This is the right-hand upright of a welding positioner; a cradle with a turning table tilts between it and its opposite number. Sizes are from the tilt axis (rearwards positive) and the floor.

- Pivot: a 25 mm pin at 0, 755 high, pressed in from outside. It also sits in a 38 mm boss welded to the inner face. Pin load 11 kN, acting 32 mm inside this plate's inner face.
- Tilt drive: three M12 bolts from outside at (365, 703), (306, 550) and (427, 591), into spacers with 19.8 mm pilots 3 mm long.
- Welded between the uprights: a front wall from 262, a rear wall at 664 that leans forward 45 degrees above 590, and a deck with its underside at 777.
- Anchor tabs 10 mm thick go underneath.
- The table tilts to 135 degrees, its earth ring 49 mm off the axis.
- The load's centre (4.9 kN) reaches 368 ahead; the machine (4.4 kN) is centred about 200 behind. It stands unbolted.
- Two riveted signs go outside.

One flat C does the whole job, so I cut it by laser from 20 mm S355 and drill it. The toe reaches 306 mm ahead. The load then overturns with 4.9 × 0.062 = 0.3 kNm, and the machine holds with about 2.2.

The arm's underside slopes at 45 degrees, parallel to the table at full tilt and 25 mm from the axis, which leaves 24 mm to the earth ring. The arm is 60 mm deep at the pivot and deepens towards the body, so 11 kN bends it at about 14 MPa and twists it at roughly 50. The rear corner is cut at 45 degrees to follow the rear wall.

The pin's hole has a 0.5 mm lead-in outside, where the pin enters, and is reamed in line with the boss after welding. The three drive holes are 13.5 mm, counterbored inside to 20 mm and 4 mm deep: the pilots locate the drive, and their ends stay clear of the floor. The signs' rivet holes are blind, 8 mm deep.

CAD program (CadQuery, mm):

```python
"""Right side plate, lying on its outer face (z = 0). x runs rearwards from the tilt axis; heights from the floor, named z below, run along y."""

from math import cos, radians, sin, sqrt
import cadquery as cq

AXIS_Z = 755  # height of the tilt axis, which runs square to the plate at x = 0; the feet point to -x
PLATE = 20  # thickness
NOSE_R = 25
TOP = AXIS_Z + NOSE_R
TOE_X, THROAT_X, REAR_X = -306, 246, 668
TOE_Z, TOE_CHAMFER = 78, 28
HEEL_Z, HEEL_CHAMFER = 112, 42
REAR_CHAMFER = 196
TAB_T = 10
RIVET_D = 3
RIVET_EDGE = 6
RIVET_HOLE_DEPTH = 8
CHART = dict(x=235, z=685, w=192, h=140)
RATING = dict(x=95, z=711, w=82, h=28)
LEAD_IN = 0.5
PIN_D = 25
TILT_MODULE, SECTOR_TEETH = 5, 124
TILT_PINION = dict(module=TILT_MODULE, teeth=18, width=50, bore=35, key=(10, 8, 45), key_top=3.3)
TILT_CENTRES = TILT_MODULE * (SECTOR_TEETH + TILT_PINION["teeth"]) / 2
DRIVE_DIP = 21  # the line from the tilt axis to the pinion falls by this angle
SPACERS = [(4, 82), (102, 0), (4, -82)]  # from the pinion: along that line, and across it
PILOT_D = 20
PILOT_DEPTH = 4
CLEAR = {4: 4.5, 5: 5.5, 6: 6.6, 8: 9, 10: 11, 12: 13.5}
DRILL_POINT = 118


def polar(radius, angle):
    return radius * cos(radians(angle)), radius * sin(radians(angle))


def corners(w, h, at=(0, 0)):
    return [(at[0] + i * w / 2, at[1] + j * h / 2) for i in (-1, 1) for j in (-1, 1)]


def sign_rivets(sign):
    w, h = sign["w"] - 2 * RIVET_EDGE, sign["h"] - 2 * RIVET_EDGE
    return corners(w, h) if sign is not RATING else [(-w / 2, 0), (w / 2, 0)]


def rivets_on_plate(*signs):
    return [(s["x"] + x, s["z"] + z) for s in signs for x, z in sign_rivets(s)]


def on_drive_line(along, across=0):
    """A place on the side plate, from the tilt pinion's centre."""
    (x, z), (dx, dz) = polar(TILT_CENTRES + along, -DRIVE_DIP), polar(across, 90 - DRIVE_DIP)
    return x + dx, AXIS_Z + z + dz


def side_outline():
    slope = AXIS_Z - NOSE_R * sqrt(2)  # x + z along the edge under the nose
    chin_x, chin_z = polar(NOSE_R, 225)
    return (
        cq.Workplane("XY")
        .moveTo(0, TOP)
        .threePointArc((-NOSE_R, AXIS_Z), (chin_x, AXIS_Z + chin_z))
        .polyline([(THROAT_X, slope - THROAT_X), (THROAT_X, HEEL_Z + HEEL_CHAMFER), (THROAT_X - HEEL_CHAMFER, HEEL_Z),
                   (TOE_X + TOE_CHAMFER, TOE_Z), (TOE_X, TOE_Z - TOE_CHAMFER), (TOE_X, TAB_T), (REAR_X, TAB_T),
                   (REAR_X, TOP - REAR_CHAMFER), (REAR_X - REAR_CHAMFER, TOP)], includeCurrent=True)
        .close()
    )


spacers = [on_drive_line(*s) for s in SPACERS]
rivet_holes = (
    cq.Workplane("XY")
    .pushPoints(rivets_on_plate(CHART, RATING))
    .circle(RIVET_D / 2)
    .extrude(RIVET_HOLE_DEPTH)
)

plate = (
    side_outline()
    .extrude(PLATE)
    .faces("<Z").workplane(origin=(0, AXIS_Z, 0))
    .cskHole(PIN_D, PIN_D + 2 * LEAD_IN, 90)
    .faces(">Z").workplane(origin=(0, 0, 0))
    .pushPoints(spacers)
    .hole(PILOT_D, PILOT_DEPTH)
    .faces(">Z").workplane(offset=-PILOT_DEPTH, origin=(0, 0, 0))
    .pushPoints(spacers)
    .cskHole(CLEAR[12], PILOT_D, DRILL_POINT)
    .cut(rivet_holes)
)

result = plate
```
